Each shelf of a folding cart is made of two halves that meet at a seam. This part is the long edge of a half: it carries the slats, and its seam end is the stop that holds the shelf level. Datum: the seam plane and the part's underside.

- Pivot at the outer end: axis 317 mm from the seam, 7.5 mm below the underside.
- Hinge pin at the seam: axis 10 mm below the underside. Two 2.5 mm lugs with 0.3 mm between them stand side by side under the edge.
- Shelf half ends 320 mm from the seam.
- Slats fasten to the underside and need at least 4 mm of lap.
- Load: 168 N, half of the shelf's 335 N, spread over the 634 mm between the pivots of both halves, 252 N at proof. Sag at most 3 mm.
- The ends must meet as far from the pin as possible.
- Small items must not roll off.
- Wet use. 240,000 a year.

Sag decides the section. A solid S235 bar, 5 mm wide and 13 mm high, has a second moment of 915 mm⁴ and sags 2.9 mm under 168 N. Its bending stress is 168 × 634 / 8 / 141 = 94 MPa, or 142 MPa at proof, against 235 MPa yield.

The 5 mm width covers the pair of lugs to within 0.3 mm and gives the slats their lap. The 13 mm height also makes the raised edge of the shelf, and puts the top edge 23 mm above the hinge pin. The seam's moment then presses the ends together with 13,314 / 23 = 579 N.

That lever only holds if the ends touch at the top, so the seam end is sawn 1.5 degrees off square, which takes 0.34 mm off at the underside. The other end is cut square at 320 mm. With 240,000 a year, one stock bar and two saw cuts are all the part needs before welding. The welded shelf half is then coated against rust.

CAD program (FreeCAD, mm):

```python
"""Side rim. x = 0 is the seam plane; z = 0 is at mid-height, 6.5 mm above the underside."""

from math import radians, tan

import FreeCAD as App
import Part
from FreeCAD import Vector

SLIM = (6, 13, 0.8, 1.5)  # width, depth, wall and corner radius of the tube across the shelf's outer end; this part matches its depth
HALF_L = 320
RIM_W, RIM_H, RIM_R = 5, SLIM[1], 0.5  # the side rims are solid flat bar
RIM_UNDERCUT = 1.5  # the rim ends meet at their top edges, as far as can be from the pin

profile = Part.makePolygon([
    Vector(0, -RIM_W / 2, RIM_H / 2),
    Vector(HALF_L, -RIM_W / 2, RIM_H / 2),
    Vector(HALF_L, -RIM_W / 2, -RIM_H / 2),
    Vector(RIM_H * tan(radians(RIM_UNDERCUT)), -RIM_W / 2, -RIM_H / 2),
    Vector(0, -RIM_W / 2, RIM_H / 2),
])
bar = Part.Face(profile).extrude(Vector(0, RIM_W, 0))

long_edges = [e for e in bar.Edges if abs(e.tangentAt(e.FirstParameter).x) > 0.999]
result = bar.makeFillet(RIM_R, long_edges)
Part.show(result)
```
